The drive sprocket of a model tank is held by one screw in its hub. A cap hides that screw and shows the bolted hub cover of the full-size vehicle.

- The seat is a bore of 17.0 mm in zinc, 2.9 mm deep. At its bottom is a ledge with an inside diameter of 15.4 mm.
- The screw's head, 5.5 mm across, rises 1.5 mm above the ledge.
- The cap stays on while driving over lawns and gravel, without visible fastenings.
- The owner can take it off with a small blade to reach the screw, and push it back.

Two per tank, 6,000 a year.

Small raised detail on a thin shell suits zinc die casting, painted dark. What holds the cap is a press fit: the bottom 1.2 mm of its rim is turned to 17.06 mm, 0.06 mm over the bore. Above that band the rim is 0.2 mm smaller, so it grips over a short length and comes off again.

A notch 2.5 mm wide through the rim lets a blade in to lever it off.

The cap is hollow, with walls of about 1.3 to 1.5 mm, and clears the screw's head by 0.8 mm. The rim ends 0.4 mm below the mouth of the seat; only the shallow dome and its details stand out. Five cast nuts, a centre plug and a grease nipple make the hub cover. All of them taper along the die's pull.

The part in OpenSCAD (millimetres):

```openscad
// Sprocket cap.

$fn = 96;

PRESS = 0.06;  // interference of press fits
SPROCKET_FACE = 13.4;
CAP_D = 17;
CAP_SEAT = 10.5;
CAP_GRIP = 1.2;
eps = 0.01;

function polar(r, angle) = r * [cos(angle), sin(angle)];

CAP_H = SPROCKET_FACE - CAP_SEAT - 0.4;
CAP_DOME = 1.5;

// A blade goes in here and levers the cap off the sprocket's screw.
module cap_notch() {
    translate([-CAP_D / 2 - 3.6 / 2, -2.5 / 2, -eps])
        cube([3.6, 2.5, CAP_H + CAP_DOME + eps]);
}

r = (CAP_D + PRESS) / 2;

module cap() {
    rotate_extrude()
        polygon([
            [r - 1.3, 0], [r - 0.3, 0], [r, 0.3], [r, CAP_GRIP],
            [r - 0.1, CAP_GRIP], [r - 0.1, CAP_H], [r - 0.8, CAP_H],
            [2, CAP_H + CAP_DOME], [0, CAP_H + CAP_DOME],
            [0, CAP_H], [2, CAP_H], [r - 1.5, CAP_H - 1.2]
        ]);
}

// cast nuts, centre plug and grease nipple
module nuts() {
    for (i = [0:4])
        translate(polar(5.8, i * 360 / 5))
            translate([0, 0, CAP_H])
                cylinder(r1 = 1.5, r2 = 1.1, h = 1.7);
}

module plugs() {
    for (p = [[0, 0], polar(3.3, 36)])
        translate([p[0], p[1], CAP_H + 0.3])
            cylinder(r1 = 1.1, r2 = 0.8, h = 2);
}

difference() {
    union() {
        cap();
        nuts();
        plugs();
    }
    cap_notch();
}
```
